A blower motor's cooling air comes from a fan on the rear end of its shaft, at 2,900 rpm, drawn in through a grille behind and driven forward along the frame; ambient air is dusty and reaches 40 °C. The shaft end is Ø24.95 with a flat 10.5 mm from the axis, and rearward from its shoulder a circlip groove begins at 20.2 mm; the motor's end shield stops 4.5 mm in front of the shoulder. The cover round the fan is Ø258 inside, tapers from about 30 mm behind the shoulder to some Ø210, and ends in the grille at 63 mm; yearly need is 3,000.

Air comes in at the centre from behind and has to leave at the rim, so the fan is a 2.5 mm disc on the motor side with nine radial blades standing 38 mm to the rear. Toward the hub the blades are cut down to leave an open mouth for the air. Straight blades blow equally well if two phases are swapped and the motor runs backwards.

At Ø212 the disc leaves 23 mm all round to the cover, through which the air turns forward. The blades stay 25 mm clear of the grille.

The rim runs at 304 x 0.106 = 32 m/s. A thin ring of this material at that speed sees 1,360 x 32² = 1.4 MPa, so glass-filled nylon is ample. It moulds in one shot, with blades and bore drafted along the pull.

The flat carries the torque. The moulded bore is loose on the shaft, and four small ribs in it, overlapping the shaft by about 0.15 mm, crush on fitting and take up the play. The hub is 20 mm long, just short of the circlip.

The part in OpenSCAD (millimetres):

```openscad
// Fan.

$fn = 96;

DRAFT = 2;
FIN_DRAFT = 0.6;
DEEP_DRAFT = 0.6;
FAN_R = 106;
FAN_H = 38;
FAN_BLADES = 9;
FAN_HUB = 20;
FAN_BORE = 25;
FAN_FLAT = 10.5;
FAN_RIB = 0.8;
FAN_CRUSH = 0.15;
eps = 0.01;

function lean(height, angle = DRAFT) = height * tan(angle);

function around(r, angle, z = 0) = [r * cos(angle), r * sin(angle), z];

// The arc that rounds corner p between a and b, counterclockwise.
function rounded(a, p, b, radius, steps = 24) =
    let (
        start = atan2(p.y - a.y, p.x - a.x),
        turn = (atan2(b.y - p.y, b.x - p.x) - start + 360) % 360,
        back = radius * tan(turn / 2),
        centre = [p.x, p.y] - back * [cos(start), sin(start)] + radius * [-sin(start), cos(start)]
    )
    [for (i = [0 : steps])
        let (angle = start - 90 + turn * i / steps)
        centre + radius * [cos(angle), sin(angle)]];

// Counterclockwise points; a third value is the corner's radius.
module outline(points) {
    n = len(points);
    polygon([for (i = [0 : n - 1])
        let (p = points[i])
        each len(p) == 3
            ? rounded(points[(i + n - 1) % n], p, points[(i + 1) % n], p[2])
            : [p]]);
}

// A drafted boss, d across at its tip.
module boss(d, root, tip, angle = DRAFT) {
    translate([0, 0, root])
        cylinder(h = tip - root, r1 = d / 2 + lean(tip - root, angle), r2 = d / 2);
}

// A radial fin with the outline (r, z), thinning toward +z.
module fin(points, thick, angle = FIN_DRAFT) {
    low = min([for (p = points) p[1]]) - 1;
    high = max([for (p = points) p[1]]) + 1;
    tip = thick / 2 - lean(high - low, angle);
    intersection() {
        rotate([90, 0, 0])
            linear_extrude(2 * thick, center = true)
                outline(points);
        rotate([90, 0, 90])
            linear_extrude(FAN_R)
                polygon([[-thick / 2, low], [thick / 2, low], [tip, high], [-tip, high]]);
    }
}

// A bore with a flat at +x, widening toward the bottom.
module bore() {
    r = FAN_BORE / 2 + 0.1;
    flat = FAN_FLAT + 0.15;
    intersection() {
        translate([0, 0, -eps])
            cylinder(
                h = FAN_HUB + 2 * eps,
                r1 = r + lean(FAN_HUB + eps, DEEP_DRAFT),
                r2 = r - lean(eps, DEEP_DRAFT)
            );
        rotate([90, 0, 0])
            linear_extrude(2 * FAN_BORE, center = true)
                polygon([
                    [-FAN_BORE, -1],
                    [flat + lean(FAN_HUB + 1, DEEP_DRAFT), -1],
                    [flat - lean(1, DEEP_DRAFT), FAN_HUB + 1],
                    [-FAN_BORE, FAN_HUB + 1]
                ]);
    }
}

module fan() {
    difference() {
        union() {
            boss(2 * FAN_R, 0, 2.5, $fn = 360);
            boss(FAN_BORE + 6, 0, FAN_HUB, 1);
            for (i = [0 : FAN_BLADES - 1])
                rotate([0, 0, 180 + i * 360 / FAN_BLADES])
                    fin([
                        [14, 1],
                        [FAN_R - 1, 1],
                        [FAN_R - 3, FAN_H, 10],
                        [50, FAN_H, 10],
                        [22, FAN_HUB - 2],
                        [14, FAN_HUB - 2]
                    ], 2.4);
        }
        bore();
    }
    for (side = [-1, 1])
        for (p = [
            [FAN_FLAT + FAN_RIB - FAN_CRUSH, 4 * side, 0],
            around(FAN_BORE / 2 + FAN_RIB - FAN_CRUSH, 120 * side)
        ])
            translate(p)
                cylinder(h = FAN_HUB, r = FAN_RIB);  // crush ribs take up the play
}

fan();
```
